- Keeps a strapped-on 250 g battery from sliding on a quadcopter's flat top plate.
- Datum: centre of the motors; x across, y aft.
- The plate's edge, either side of the centre line: (15.8, -32), (20.6, -16.5), (18.3, -5), (19.2, 5), (22.6, 15.8), (19.6, 24.5), (19.4, 30.5), (15.6, 37), (15.6, 65), (19.5, 70). Its rear edge forks from (0, 69).
- Ahead lies a camera mount with its rear edge through (0, -34.1), (±10.6, -26.8) and (±15.4, -26.7).
- Screw heads at (±15, 29.3), 5.7 mm wide and 1.65 mm high, must stay reachable and must not touch the battery.
- Keep these plate openings clear: (0, 16.8), (±6.5, 25.5), (0, 48); and on both sides (3.5, -26.6), (13.2, -21.6), (3.5, -5.5); (3.5, -1), (12, -12.3), (12.2, 4), (15.9, 16.2), (11.5, 24), (3.5, 12.5); (10, 31.3), (10, 68.3), (3.5, 60.3), (3.5, 48).
- Load: 25 N.
- 1,000 a year.

Grip calls for rubber, and the screw heads set its thickness. At 2 mm the battery rests 0.35 mm above the 1.65 mm heads.

The pad is flat with one outline and seven openings, so a single stroke of a steel-rule die cuts it from adhesive-backed sheet. The backing holds it to the plate without screws.

The outline stays a little inside the plate's edge, where a strap would otherwise peel it. The front edge follows the camera mount. A notch on each side leaves the screw heads at y = 29.3 open to the key, with at least 0.5 mm round them. The pad ends at y = 69.

Its openings match the plate's, with the same corner radii, so no rubber hangs over a hole.

The model, in build123d:

```python
"""Battery pad."""

from build123d import *

PAD_T = 2
DECK_KITE = [(0, 16.8, 1.5), (6.5, 25.5, 2), (0, 48, 2.5)]
DECK_WINDOWS = [[(3.5, -26.6, 1.3), (13.2, -21.6, 2), (3.5, -5.5, 1.5)],
                [(3.5, -1, 6), (12, -12.3, 1.3), (12.2, 4, 30), (15.9, 16.2, 3), (11.5, 24, 2.5), (3.5, 12.5, 8)],
                [(10, 31.3, 1.4), (10, 68.3, 2), (3.5, 60.3, 3), (3.5, 48, 8)]]
PAD_OUTLINE = [(0, -33.8, 2), (10.5, -26.5, 4), (16.3, -26.3, 3), (19.8, -16.5, 8), (17.7, -5, 25), (18.6, 5, 30), (22, 15.8, 6), (18.7, 25.9, 2), (11.3, 25.9, 3.2), (11.3, 32, 3),
               (15.1, 35, 4), (15.1, 69, 5), (3.5, 69, 3), (0, 64, 1)]


def rounded(corners, plane=Plane.XY):
    """A face inside corners (x, y, radius)."""
    with BuildSketch(plane) as shape:
        with BuildLine():
            FilletPolyline(*[c[:2] for c in corners], radius=[c[2] for c in corners], close=True)
        make_face()
    face = shape.sketch.face()
    return face if face.normal_at().dot(plane.z_dir) > 0 else -face


def across(half):
    """Completes a half outline about the Y axis."""
    return half + [(-x, y, r) for x, y, r in reversed(half) if x]


def both_sides(corners):
    return [corners, [(-x, y, r) for x, y, r in corners]]


DECK_OPENINGS = [across(DECK_KITE), *[w for window in DECK_WINDOWS for w in both_sides(window)]]

with BuildPart() as pad:
    extrude(rounded(across(PAD_OUTLINE)), PAD_T)
    for window in DECK_OPENINGS:
        extrude(rounded(window), PAD_T, mode=Mode.SUBTRACT)

result = pad.part
```
